One of two upright plates that carry the winch of a ceiling robot; 100 a year. Sizes are from the plate's middle line and top edge, seen from inside the frame. A frame plate lies on the top edge and another 160 mm below. The drum's flanged bearing, 24 mm outside, sits 80.8 mm right and 92 mm down, and must line up with its twin in the other plate. A gear motor with a 25 mm pilot and four M4 screws on a 36 mm circle sits 64.8 mm left and 125.6 mm down. Its belt runs outside the plate and must be tightened here, pulling 236 N, or 470 N at peak. Three rods end 42.9 mm from the drum's axis, at 75°, 215° and 285°. An M8 × 1 sensor sits 35 mm above that axis, with its lead passing back through the plate. Covers screw on 100 mm either side. The belt's guard is held to the outer face by two M4 screws, one 2 mm left and 76 mm down, the other 24 mm right and 142 mm down.

Shaft alignment matters here; most of the outline doesn't. So I laser-cut the plate from 8 mm 6061 and mill only the top and bottom edges, the bearing seat and the motor slots, in one set-up. The dowel holes are drilled with each edge turned up, and set out from the finished seat. Two 3 mm dowels in each milled edge then place the bearing against its twin. Eight millimetres leaves 2 mm either side of the M4 threads in the edges.

The motor's pilot and screw holes are slots, 1.5 mm long in travel, along the line between the two shafts at 13°. The four screws lie on and square to that line, between and beside the belt's spans, so a driver reaches them with the belt taut.

The rods' screws are countersunk in the outer face. Two windows save about 175 g, and one of them passes the sensor's lead. M4 threads in the side edges hold the covers.

The part in FreeCAD (millimetres):

```python
"""Motor side."""

import math
import FreeCAD as App
import Part
from FreeCAD import Vector

LEAD_IN = 0.5
PITCH = {3: 0.5, 4: 0.7, 5: 0.8, 6: 1, 8: 1.25, 10: 1.5}  # ISO 261 coarse
CLEAR = {3: 3.4, 4: 4.5, 5: 5.5, 6: 6.6, 8: 9}  # ISO 273 medium
F6901 = (12, 24, 6, 26.5, 1.5)
SEAT_FIT = 0.01  # comes off the bearing's seat, about K7; the bearing's flange locates it
HTD5 = (5, 15, 0.572, 1.1, 2.05, 1.5, 8)
LIFT_BELT = (HTD5, 16, 32, 84)


def centres(stage):
    """Distance between the two shafts of a belt stage."""
    (pitch, *_), small, large, teeth = stage
    free, step = pitch * (teeth - (small + large) / 2), pitch * (large - small) / math.pi
    return (free + math.sqrt(free**2 - 2 * step**2)) / 4


def polar(radius, angle, about=(0, 0)):
    return about[0] + radius * math.cos(math.radians(angle)), about[1] + radius * math.sin(math.radians(angle))


PLATE_T, SUPPORT_Z, DECK_Z = 6, -58, -224  # undersides
SIDE_T = 8
FRAME_Y = 100
SIDE_TOP_HOLES, SIDE_LOW_HOLES, SHELL_HOLES_Z = (-72, -24, 24, 72), (-72, 72), (-75, -185)
SIDE_DOWELS = (-48, 48)  # in the milled top and bottom edges
ROPE_CIRCLE = 73.6
SHEAVE_D = 44
WINCH_Y, WINCH_Z = SHEAVE_D + ROPE_CIRCLE / 2, -150
KEEPER_R = 42.9
KEEPER_ANGLES = (75, 215, 285)
LIFT_BELT_ANGLE = 13
LIFT_MOTOR = polar(-centres(LIFT_BELT), LIFT_BELT_ANGLE, (WINCH_Y, WINCH_Z))
GEARBOX_PILOT = 25
GEARBOX_PCD = 36
LOW_SENSOR = (WINCH_Y, WINCH_Z + 35)
LIFT_GUARD_SCREWS = [(-2, -134), (24, -200)]
UP = Vector(0, 0, 1)
DOWN = Vector(0, 0, -1)
FRONT = Vector(0, -1, 0)
BACK = Vector(0, 1, 0)


def circle_of(pcd, count, first=0, about=(0, 0)):
    return [polar(pcd / 2, first + k * 360 / count, about) for k in range(count)]


def drill(points, axis, d, depth):
    """Holes that start at the points; axis points out of the material."""
    return [Part.makeCylinder(d / 2, depth, Vector(*point), -axis) for point in points]


def tap(points, axis, d, depth):
    """A blind thread, drilled three pitches deeper."""
    return drill(points, axis, d, depth) + drill(points, axis, d - PITCH[d], depth + 3 * PITCH[d])


def cone(points, axis, mouth, d):
    return [Part.makeCone(mouth / 2, d / 2, (mouth - d) / 2, Vector(*point), -axis) for point in points]


def countersink(points, axis, d, depth):
    """For an ISO 10642 screw."""
    return drill(points, axis, CLEAR[d], depth) + cone(points, axis, 2.24 * d, CLEAR[d])


def seat(x, y, d, depth, lead_in=LEAD_IN):
    """A reamed or bored through hole with a lead-in at both ends."""
    mouth = d + 2 * lead_in
    return drill([(x, y, depth)], UP, d, depth) + cone([(x, y, depth)], UP, mouth, d) + cone([(x, y, 0)], DOWN, mouth, d)


def on(points, z):
    return [(x, y, z) for x, y in points]


def window(x0, x1, y0, y1):
    box = Part.makeBox(x1 - x0, y1 - y0, SIDE_T, Vector(x0, y0, 0))
    return box.makeFillet(7, [e for e in box.Edges if e.BoundBox.ZLength > SIDE_T / 2])


def slot(centre, length, d, angle):
    """A slot through the plate; length is between the centres of its ends."""
    a, b = polar(length / 2, angle, centre), polar(-length / 2, angle, centre)
    a0, a1, a2 = [Vector(*polar(d / 2, angle + turn, a), 0) for turn in (-90, 0, 90)]
    b0, b1, b2 = [Vector(*polar(d / 2, angle + turn, b), 0) for turn in (90, 180, 270)]
    wire = Part.Wire([
        Part.Arc(a0, a1, a2).toShape(),
        Part.LineSegment(a2, b0).toShape(),
        Part.Arc(b0, b1, b2).toShape(),
        Part.LineSegment(b2, a0).toShape(),
    ])
    return Part.Face(wire).extrude(Vector(0, 0, SIDE_T))


def side_plate(windows):
    """Drawn upright, seen from inside: x = 0 is the middle line, y = -58 the top edge, z = 0 the outer face. Carries one bearing of the winch."""
    low = DECK_Z + PLATE_T
    half = [(FRAME_Y - 12, low), (FRAME_Y, low + 20), (FRAME_Y, SUPPORT_Z)]
    corners = half + [(-x, y) for x, y in half[::-1]]
    outline = Part.makePolygon([Vector(x, y, 0) for x, y in corners + corners[:1]])
    plate = Part.Face(outline).extrude(Vector(0, 0, SIDE_T))

    cuts = [window(*w) for w in windows]
    cuts += seat(WINCH_Y, WINCH_Z, F6901[1] - SEAT_FIT, SIDE_T)
    cuts += tap([(x, SUPPORT_Z, SIDE_T / 2) for x in SIDE_TOP_HOLES], BACK, 4, 9)
    cuts += tap([(x, low, SIDE_T / 2) for x in SIDE_LOW_HOLES], FRONT, 4, 9)
    for y, way in ((SUPPORT_Z, BACK), (low, FRONT)):
        cuts += drill([(x, y, SIDE_T / 2) for x in SIDE_DOWELS], way, 3, 8)
    for k in (-1, 1):
        cuts += tap([(k * FRAME_Y, y, SIDE_T / 2) for y in SHELL_HOLES_Z], Vector(k, 0, 0), 4, 9)
    return plate.cut(cuts)


KEEPERS = [polar(KEEPER_R, a, (WINCH_Y, WINCH_Z)) for a in KEEPER_ANGLES]
GEARBOX_SCREWS = circle_of(GEARBOX_PCD, 4, LIFT_BELT_ANGLE, LIFT_MOTOR)  # between and beside the belt's spans, where a driver passes

plate = side_plate([(-82, -8, -150, -76), (4, 60, -126, -76)])

# slots tighten the belt
cuts = [slot(LIFT_MOTOR, 1.5, GEARBOX_PILOT + 0.4, LIFT_BELT_ANGLE)]
cuts += [slot(screw, 1.5, CLEAR[4], LIFT_BELT_ANGLE) for screw in GEARBOX_SCREWS]
cuts += drill([(*LOW_SENSOR, SIDE_T)], UP, 8, SIDE_T)  # M8 x 1
cuts += drill(on(LIFT_GUARD_SCREWS, SIDE_T), UP, 4, SIDE_T)
cuts += countersink(on(KEEPERS, 0), DOWN, 4, SIDE_T)

result = plate.cut(cuts).removeSplitter()
Part.show(result)
```
